A 52 kg indoor robot needs a base plate, 100 a year, underside 67 mm above wet floors. In mm from its centre, x sideways, y rearward, it takes:
- M10 caster stems (±153, ±154), 164 N each.
- M5 from above: side frames (±86, ±62), (±86, ±117); brackets (±111, ±190.5), (±70, 166), (±20, −117), (−38, −80), (14, −80).
- M5 from below: wheel guides (±133, ±97), (±100, ±54).
- M4: sensors (±10, −171.5), (±160, −174), (±174, −160), (0, −176), (44, −176).
- M3: lamps (±16, ±142), (±80, ±142).
- Through-screws: M5 (±45, 199.25), M4 (±201.5, −87).
- 10 mm lead holes: (−48, ±142), (32, −176).

Drives at x 121 to 193, y ±80, and 60 mm motors on the axle line between them drop out downward. The motors' plugs, at x ±41 and ±55, point forward to y −30 and are reached from below. Covers surround it, 415 mm square inside, corner radius 32.5.

Nearly everything bolts to this plate, so thread depth sets its thickness. In 5 mm steel an M5 screw gets up to six turns, and 42 tapped holes need no nuts underneath. It is laser-cut from S235, drilled and tapped in a jig, and powder coated against the wet.

The drives must leave downward, so one opening holds both wheel wells, 82 × 168 mm each, and an 80 mm wide channel for the motors between them, with a bay in front for their plugs. That leaves only 11 mm of plate outside each wheel. These strips merely keep the halves in line; the side frames, screwed down before and behind the channel, carry the bending.

The outline is 414 mm square with 32 mm corners, which leaves the covers 0.5 mm on each side.

The model, in build123d:

```python
"""Floor plate, drawn with its underside at z = 0; the Z_ constants are heights above the ground."""

from build123d import *

SIDES = (-1, 1)
UP = (0, 0, 1)
STAND = (Align.CENTER, Align.CENTER, Align.MIN)
CLEAR = {3: 3.4, 4: 4.5, 5: 5.5, 6: 6.6, 10: 10.5}
SKIN = 2.5
PLATE = 5
DROP_T = 6
HALF, CORNER = 210, 35
INNER = HALF - SKIN
Z_SLOT = 216
Z_UNDER = 67  # the floor plate's underside
Z_FLOOR = Z_UNDER + PLATE
ANGLE_X = 111
ANGLE_HOLE = 17
WHEEL_WELL, MOTOR_WELL, PLUG_BAY = (114, 196, 84), 40, (72, -62)
CHEEK_SCREW_X = 86
CHEEK_SCREW_Y = (62, 117)
POST_SIZE = (12, 45)
POST_FOOT_Y = -87
POST_X = INNER - POST_SIZE[0] / 2
PANEL_SCREW = (70, 166)
LEAD_HOLE = 10
CARRIER_X = 125
CARRIER_T = 20
ROD_Y = 56
SLEEVE_W = 24
ROD_X = CARRIER_X + CARRIER_T - SLEEVE_W / 2
DROP_HOLES = [(0, 41), (-33, -2)]
CASTER_X = 153
CASTER_Y = 154
PACK_Y = (-90, 183)
STOP_SCREW = (26, 14)
PLUG_X = -12
PACK_GIVE = 4  # gap between the battery and its stop bracket
STOP_Y = PACK_Y[0] - PACK_GIVE
DOCK_BLOCK = (110, 46, 16.5)
DOCK_SCREW_X = 45
SONAR_Y = 187
SONAR_FOOT = (10, 15.5)
LIDAR_FOOT = (20, -117)
STEP_AT = (22, -176)
STEP_SCREW = 22
STEP_LEAD = 10
LAMP_Y = 142
LAMP_SCREWS = (16, 80)
LAMP_LEAD = -48


def on(spot, out=UP):
    """The place of a piece whose z points out of a face."""
    return Plane(spot, z_dir=out).location


def both(x, ys):
    return [(s * x, y) for s in SIDES for y in ys]


def at_level(spots, z, out=UP):
    return [on((x, y, z), out) for x, y in spots]


def seen_from_above(places, spots):
    """Spots of a piece, on each of its places."""
    return [tuple((place * Pos(x, y)).position)[:2] for place in places for x, y in spots]


CHEEKS = [Pos(0, 0, Z_FLOOR) * Rot(0, 0, turn) for turn in (180, 0)]
DROP_STOPS = [Plane((sx * ROD_X, sy * ROD_Y, Z_UNDER - DROP_T / 2), (sx, 0, 0), (0, 0, sx * sy)).location for sx in SIDES for sy in SIDES]
ANGLES = [Pos(x, y, Z_FLOOR) * Rot(0, 0, 0 if y < 0 else 180) for y in (-INNER, INNER) for x in (-ANGLE_X, ANGLE_X)]
SONARS = [Pos(-HALF + CORNER, CORNER - HALF, Z_FLOOR) * Rot(0, 0, -45) * Pos(0, -4), Pos(0, -SONAR_Y, Z_FLOOR),
          Pos(HALF - CORNER, CORNER - HALF, Z_FLOOR) * Rot(0, 0, 45) * Pos(0, -4)]
REAR_SONAR = Pos(0, SONAR_Y, Z_SLOT) * Rot(0, 0, 180)
LAMPS = [Pos(0, s * LAMP_Y, Z_UNDER) * Rot(180, 0, 0) for s in SIDES]
LAMP_HOLES = [(s * x, 0) for s in SIDES for x in LAMP_SCREWS]
CHEEK_HOLES = [(CHEEK_SCREW_X, s * y) for s in SIDES for y in CHEEK_SCREW_Y]
CHEEK_SPOTS = seen_from_above(CHEEKS, CHEEK_HOLES)
ANGLE_SPOTS = seen_from_above(ANGLES, [(0, ANGLE_HOLE)])
SONAR_SPOTS, REAR_SONAR_SPOTS = (seen_from_above(places, both(SONAR_FOOT[0], SONAR_FOOT[1:])) for places in (SONARS, [REAR_SONAR]))
STOP_SPOTS = seen_from_above([Pos(PLUG_X, STOP_Y)], both(STOP_SCREW[0], STOP_SCREW[1:]))
LIDAR_SPOTS, PANEL_SPOTS = both(LIDAR_FOOT[0], LIDAR_FOOT[1:]), both(PANEL_SCREW[0], PANEL_SCREW[1:])
STEP_SPOTS = [(STEP_AT[0] + s * STEP_SCREW, STEP_AT[1]) for s in SIDES]
LEAD_SPOTS = [(LAMP_LEAD, -LAMP_Y), (LAMP_LEAD, LAMP_Y), (STEP_AT[0] + STEP_LEAD, STEP_AT[1])]
LAMP_SPOTS = seen_from_above(LAMPS, LAMP_HOLES)
DOCK_SPOTS = both(DOCK_SCREW_X, [INNER - DOCK_BLOCK[2] / 2])
DROP_SPOTS = seen_from_above(DROP_STOPS, DROP_HOLES)
FLOOR_THREADS = {5: CHEEK_SPOTS + ANGLE_SPOTS + STOP_SPOTS + LIDAR_SPOTS + PANEL_SPOTS + DROP_SPOTS, 4: SONAR_SPOTS + STEP_SPOTS, 3: LAMP_SPOTS}


def outline(corners):
    """A polygon; a corner (x, y, r) is rounded."""
    points = [c[:2] for c in corners]
    clockwise = sum((b[0] - a[0]) * (b[1] + a[1]) for a, b in zip(points, points[1:] + points[:1])) > 0
    with BuildSketch() as shape:
        Polygon(*(points[::-1] if clockwise else points), align=None)
        for x, y, r in (c for c in corners if len(c) == 3):
            fillet(shape.vertices().sort_by_distance((x, y))[0], r)
    return shape.sketch


def mirrored(half):
    """The corners of a whole outline from those of its +x half."""
    return [*half, *((-c[0], *c[1:]) for c in half[::-1])]


def rod(d, z0, z1, spots=((0, 0),), mode=Mode.ADD):
    with Locations(*at_level(spots, min(z0, z1))):
        Cylinder(d / 2, abs(z1 - z0), align=STAND, mode=mode)


def bore(d, z0, z1, spots=((0, 0),)):
    rod(d, z0, z1, spots, Mode.SUBTRACT)


inside, outside, end = WHEEL_WELL
with BuildPart() as part:
    with BuildSketch():
        RectangleRounded(2 * INNER - 1, 2 * INNER - 1, CORNER - SKIN - 0.5)
    extrude(amount=PLATE)
    well = [(*PLUG_BAY, 5), (PLUG_BAY[0], -MOTOR_WELL, 5), (inside, -MOTOR_WELL, 5), (inside, -end, 5), (outside, -end, 5), (outside, end, 5),
            (inside, end, 5), (inside, MOTOR_WELL, 5)]
    extrude(outline(mirrored(well)), amount=PLATE, mode=Mode.SUBTRACT)
    bore(CLEAR[10], 0, PLATE, both(CASTER_X, (-CASTER_Y, CASTER_Y)))
    bore(LEAD_HOLE, 0, PLATE, LEAD_SPOTS)
    bore(CLEAR[5], 0, PLATE, DOCK_SPOTS)
    bore(CLEAR[4], 0, PLATE, both(POST_X, [POST_FOOT_Y]))
    for d, spots in FLOOR_THREADS.items():
        bore(d, 0, PLATE, spots)

result = part.part
```
